- Transparent front of a job-card pocket on an oven's door. Operators read the card through it, and slide cards in and out from above.
- Datum: middle of the pocket's back, which is an acrylic sheet of 298 x 222 mm.
- An acrylic rim, 4 mm thick, stands on the back along both sides and the bottom. Its inner edges are at x ±138 and z -100; the top is open.
- A card needs a slot of at least 1.5 mm between back and front.
- Five M3 screws hold the back to the door, at (±126, -87), (±126, 96) and (0, 4). Their 2 mm hexagon key must reach them with the pocket complete.
- Load: fingers only.
- The door's face stays below 55 °C.
- Quantity: 450 a year.

Clear acrylic lets the card be read, and being the same plastic as the rim it can be cemented to it and grows with it. The door's 55 °C is well below the point where acrylic softens.

The sheet is 275.6 mm wide and all but fills the rim from side to side, so the cement has an edge to hold on three sides. At the rim's full 276 mm it would have no play there, and a sheet cut a little too wide would not go in: the smaller width leaves 0.2 mm on either side for a gap-filling acrylic cement. At 2 mm it takes half of the rim's height: set flush with the front, it leaves a 2 mm slot for the card.

Its top edge is 8 mm lower than the back's. The card's edge is then free there to be gripped, and the back guides a new card in.

Five 4 mm holes lie over the screws. They pass the 2 mm key, so the pocket can be taken off the door without breaking a cemented joint, if the screws are loosened a little at a time in turn.

Outline and holes are laser cut in one go. A mould would not pay for 450 flat pieces a year.

The part in OpenSCAD (millimetres):

```openscad
// Card pocket front. The holes let a key through to the screws.
// Drawn lying flat: x and y start from the middle of the pocket's back, and y is the brief's z, up the door.
// z = 0 is this sheet's rear face, 2 mm in front of the back.

$fn = 96;

CARD_W = 298;
CARD_H = 222;
CARD_RIM = 11;
CARD_PLAY = 0.2;  // on either side, for the cement
CARD_PANE_T = 2;
CARD_SCREWS = [for (x = [-126, 126], z = [-87, 96]) [x, z], [0, 4]];
CARD_HOLE = 4;
CARD_MOUTH = 8;
eps = 0.01;

module block(xs, ys, zs) {
    translate([xs[0], ys[0], zs[0]])
        cube([xs[1] - xs[0], ys[1] - ys[0], zs[1] - zs[0]]);
}

module drill(d, span, places) {
    for (p = places)
        translate([p[0], p[1], span[0] - eps])
            cylinder(d = d, h = span[1] - span[0] + 2 * eps);
}

difference() {
    block(
        [CARD_RIM + CARD_PLAY - CARD_W / 2, CARD_W / 2 - CARD_RIM - CARD_PLAY],
        [CARD_RIM - CARD_H / 2, CARD_H / 2 - CARD_MOUTH],
        [0, CARD_PANE_T]
    );
    drill(CARD_HOLE, [0, CARD_PANE_T], CARD_SCREWS);
}
```
